This small part carries a stepper motor's ring magnet and passes its turning to the first gear, at up to 18,000 rpm and 0.022 mNm. With z = 0 at the magnet's underside, the magnet is 1.2 mm high with a 1.5 mm bore that has a flat 0.68 from the axis and a chamfered mouth, 1.7 mm wide, at the top; a fixed 0.6 mm steel pin rises to z = 1.75 from a floor at z = -0.25. The driven wheel has 45 teeth of module 0.15, 20 degrees, shifted by -0.55, with its axis 4.05 mm away and its rim at z = 2.05 to 2.85, and must turn five times slower. A stop lies at z = 3.25 with a 0.9 mm hole on the axis reaching z = 3.9; air may be damp and reach 85 °C, and 600,000 are made yearly.

Five to one against 45 teeth gives a 9-tooth pinion. It is shifted outward by 0.55 module, which matches the wheel and thickens the small teeth's roots. Pinion and hub are one PA6 moulding, so nothing can slip between them.

The hub is 1.47 mm across with a matching flat, leaving 0.03 mm for glue. The pinion's 1.79 mm tip circle is wider than the 1.7 mm mouth of the magnet's bore, so the tooth tips form the shoulder that the magnet seats against, 0.04 mm wide.

The bore is blind and stepped. It is 0.62 mm in the pinion, for a close fit on the pin, and 0.65 through the hub. The magnet hems the hub in, so damp and heat swell it inward, and the extra 0.03 keeps it from gripping the pin.

A 0.6 mm nose on top takes the mould's gate. It runs inside the stop's hole, so the gate's pip never touches the face that limits lift.

The part in FreeCAD (millimetres):

```python
"""Rotor. Its origin is level with the underside of the magnet, which centres itself in the stator and so keeps the rotor down."""

import FreeCAD as App
import Part
from FreeCAD import Vector
from math import acos, atan2, cos, degrees, pi, radians, sin, tan

GLUE_PLAY = 0.03  # of a magnet on its rotor
PIN_RUN = 0.02
FINE_LEAD_IN = 0.1  # chamfer on a peg or at the mouth of a bore, where the wall is under 0.5
DECK_Z = 1.5
TOOTH_DEPTH, ROOT_ROUND = 2.5, 0.25  # in modules
ROTOR_PINION = (0.15, 9, 0.55, 0.9, 0, 20)  # module, count, shift, addendum, thinning, angle
ROTOR_TOP = 4.75
MAGNET_Z = 1.75
MAGNET_H = 1.2
MAGNET_BORE_D, MAGNET_FLAT = 1.5, 0.68
ROTOR_BORE_TOP = 3.7
HUB_RELIEF = 0.03  # the magnet hems the hub in, so damp and heat swell it inward: its bore is that much wider than the pinion's
ROTOR_NOSE_D, ROTOR_NOSE_TOP = 0.6, 5.1
ROTOR_PIN_D = 0.6


def polar(length, angle, z):
    return Vector(length * cos(radians(angle)), length * sin(radians(angle)), z)


def toothed(teeth, z=0):
    """An involute outline at height z, with one tooth on +x."""
    m, count, shift, addendum, thinning, pressure_angle = teeth
    angle, step = radians(pressure_angle), 360 / count
    pitch_r = m * count / 2
    base_r, tip_r = pitch_r * cos(angle), pitch_r + m * (shift + addendum)
    root_r = tip_r - m * TOOTH_DEPTH
    at_base = (pi / 2 + 2 * shift * tan(angle) - thinning) / count + tan(angle) - angle
    foot_r = root_r + m * ROOT_ROUND
    first, last = (tan(acos(base_r / r)) for r in (max(base_r, foot_r), tip_r))
    rolls = [first + (last - first) * f for f in (0, 0.4, 0.62, 0.82, 1)]
    flank = [(base_r * (1 + t * t) ** 0.5, degrees(at_base - t + atan2(t, 1))) for t in rolls]
    foot_angle = flank[0][1]
    curves = []
    for k in range(count):
        turn = k * step
        rise = [polar(r, turn - a, z) for r, a in flank]
        fall = [polar(r, turn + a, z) for r, a in reversed(flank)]
        if foot_r < base_r:
            curves.append(Part.LineSegment(polar(foot_r, turn - foot_angle, z), rise[0]))
        curves += [Part.Arc(*rise[:3]), Part.Arc(*rise[2:])]
        curves.append(Part.LineSegment(rise[-1], fall[0]))
        curves += [Part.Arc(*fall[:3]), Part.Arc(*fall[2:])]
        if foot_r < base_r:
            curves.append(Part.LineSegment(fall[-1], polar(foot_r, turn + foot_angle, z)))
        curves.append(Part.Arc(
            polar(foot_r, turn + foot_angle, z),
            polar(root_r, turn + step / 2, z),
            polar(foot_r, turn + step - foot_angle, z),
        ))
    return Part.Face(Part.Wire([curve.toShape() for curve in curves]))


def pointed_peg(d, height, tip, z=0):
    """A peg that stands on height z, with a lead-in of that length."""
    shank = Part.makeCylinder(d / 2, height - tip, Vector(0, 0, z))
    point = Part.makeCone(d / 2, d / 2 - tip, tip, Vector(0, 0, z + height - tip))
    return shank.fuse(point)


def rotor_hub(z, height, play=0):
    """The magnet's bore with its driving flat, less that play."""
    hub = Part.makeCylinder((MAGNET_BORE_D - play) / 2, height, Vector(0, 0, z))
    beyond_flat = Part.makeBox(
        MAGNET_BORE_D, MAGNET_BORE_D, height, Vector(MAGNET_FLAT - play / 2, -MAGNET_BORE_D / 2, z)
    )
    return hub.cut(beyond_flat)


foot, bore_d = DECK_Z - MAGNET_Z, ROTOR_PIN_D + PIN_RUN
hub = rotor_hub(foot, MAGNET_H - foot, GLUE_PLAY)
pinion = toothed(ROTOR_PINION, MAGNET_H).extrude(Vector(0, 0, ROTOR_TOP - MAGNET_Z - MAGNET_H))
nose = pointed_peg(ROTOR_NOSE_D, ROTOR_NOSE_TOP - ROTOR_TOP, FINE_LEAD_IN, ROTOR_TOP - MAGNET_Z)

# The bore: relieved through the hub, then a short cone into the pinion's close land
close_r, relieved_r = bore_d / 2, (bore_d + HUB_RELIEF) / 2
bore_top = ROTOR_BORE_TOP - MAGNET_Z
profile = Part.makePolygon([
    Vector(0, 0, foot),
    Vector(relieved_r + FINE_LEAD_IN, 0, foot),
    Vector(relieved_r, 0, foot + FINE_LEAD_IN),
    Vector(relieved_r, 0, MAGNET_H - FINE_LEAD_IN / 2),
    Vector(close_r, 0, MAGNET_H + FINE_LEAD_IN / 2),
    Vector(close_r, 0, bore_top),
    Vector(0, 0, bore_top),
    Vector(0, 0, foot),
])
bore = Part.Face(profile).revolve(Vector(0, 0, 0), Vector(0, 0, 1), 360)

result = hub.fuse(pinion).fuse(nose).cut(bore).removeSplitter()
Part.show(result)
```
